A suction gripper hangs below a robot's wrist on this piece, which also leads two 3 mm electric leads down to the pump and its release valve. It stands between two flat-bottomed sockets of 32.04 mm diameter and 3 mm depth, whose floors are 168 mm apart and have four 5.5 mm holes each on a 21 mm circle at 45°, and a 10 mm hole in the middle. The leads arrive from one side, a little below the upper socket; a stopping arm puts up to 35 N·m on the upper end besides 180 N of weight, every gram counts against the arm's payload, and 200 are needed a year.

The sockets ask for a 32 mm round bar 168 mm long, and I turn it from aluminium, which makes it about 0.3 kg. A 10 mm bore right through carries the leads. Each end has four M5 threads, 17 mm deep, in the 11 mm of wall between bore and outside.

The leads come in by an 8 mm cross hole 32 mm below the upper end. There it is clear of the threaded holes, which end about 20 mm down. Its mouth is countersunk to 10 mm, so the leads don't rub on an edge there. The countersink doesn't reach the inner rim, over which they turn down into the bore. Left sharp, that rim would chafe them, so it has a radius of 0.5 mm. The cross hole is the weakest section, and 35 N·m gives about 16 MPa there. The threads leave 3 mm of wall on either side, so a much thinner wall would have no room for them. Chamfers of 0.5 mm help both ends into their sockets.

The part in build123d (millimetres):

```python
"""Stem. Its upper end lies in z = 0, and Z points down."""

from collections import namedtuple
from functools import cache
from math import cos, radians, sin
from build123d import *

PITCH = {2: 0.4, 3: 0.5, 4: 0.7, 5: 0.8, 6: 1, 8: 1.25, 10: 1.5, 12: 1.75, 16: 2, 20: 2.5}
LEAD = 0.5  # lead-in chamfer
POINT = 0.3  # length of a 118 degree drill point, in diameters
UP, DOWN = (0, 0, 1), (0, 0, -1)
STEM_R = 16
STEM_BORE = 5
STEM_LENGTH = 168
STEM_SCREWS = (10.5, 4, 5, 20)
LEAD_IN = 32  # where the leads enter the stem
LEAD_IN_ROUND = 0.5  # radius of the inner rim, over which they turn down into the bore
Bore = namedtuple("Bore", "at along d depth tap thread sink ream pitch", defaults=[0, 0, 0, False, 0])


def polar(r, angle, z=0):
    return r * cos(radians(angle)), r * sin(radians(angle)), z


def circle_of(ring, z=0, first=None):
    """Places of a screw ring; it starts half a step off the X axis unless told otherwise."""
    r, count = ring[:2]
    return [polar(r, 360 * k / count + (180 / count if first is None else first), z) for k in range(count)]


def tapped(at, along, m, thread):
    """A blind tapped hole."""
    return Bore(at, along, m - PITCH[m], thread + 2 * PITCH[m], m, thread)


def drills(holes):
    """The room that a list of holes takes."""
    tools = []
    for h in holes:
        r = h.d / 2
        mouth = [(h.sink / 2, -0.1), (h.sink / 2, 0), (r, h.sink / 2 - r)] if h.sink else [(h.tap / 2, -0.1), (h.tap / 2, h.thread), (r, h.thread)] if h.tap else [(r, -0.1)]
        outline = [(0, -0.1), *mouth, (r, h.depth), (0, h.depth + POINT * h.d)]
        tool = Solid.revolve(Face(Wire.make_polygon([(x, 0, z) for x, z in outline])), 360, Axis.Z)
        tools.append(Plane(h.at, z_dir=h.along).location * tool)
    return tools


def half_section(*corners):
    """The sketch of a turned piece from (radius, z) corners. A third number chamfers the corner; "arc" makes it a point on an arc."""
    points = []
    for before, here, after in zip(corners[-1:] + corners, corners, corners[1:] + corners[:1]):
        p = Vector(here[0], 0, here[1])
        if len(here) == 3 and here[2] != "arc":
            points += [(p + (Vector(q[0], 0, q[1]) - p).normalized() * here[2], False) for q in (before, after)]
        else:
            points.append((p, len(here) == 3))
    edges = [Edge.make_three_point_arc(a, b, c) if bent else Edge.make_line(a, b)
             for (a, on_arc), (b, bent), (c, _) in zip(points, points[1:] + points[:1], points[2:] + points[:2]) if not on_arc]
    return Face(Wire(edges))


def stem_section():
    return half_section((STEM_BORE, 0), (STEM_R, 0, LEAD), (STEM_R, STEM_LENGTH, LEAD), (STEM_BORE, STEM_LENGTH))


def stem_holes():
    return ([tapped(p, way, STEM_SCREWS[2], 17) for z, way in ((0, UP), (STEM_LENGTH, DOWN)) for p in circle_of(STEM_SCREWS, z)]
            + [Bore((-STEM_R, 0, LEAD_IN), (1, 0, 0), 8, STEM_R - 1, sink=10)])


@cache
def make_stem():
    with BuildPart() as part:
        revolve(stem_section(), Axis.Z)
        add(drills(stem_holes()), mode=Mode.SUBTRACT)
        fillet([e for e in part.edges() if abs((e @ 0.5).Z - LEAD_IN) < STEM_BORE and (e @ 0.5).X > -STEM_BORE - 1], LEAD_IN_ROUND)
    return part.part


result = make_stem()
```
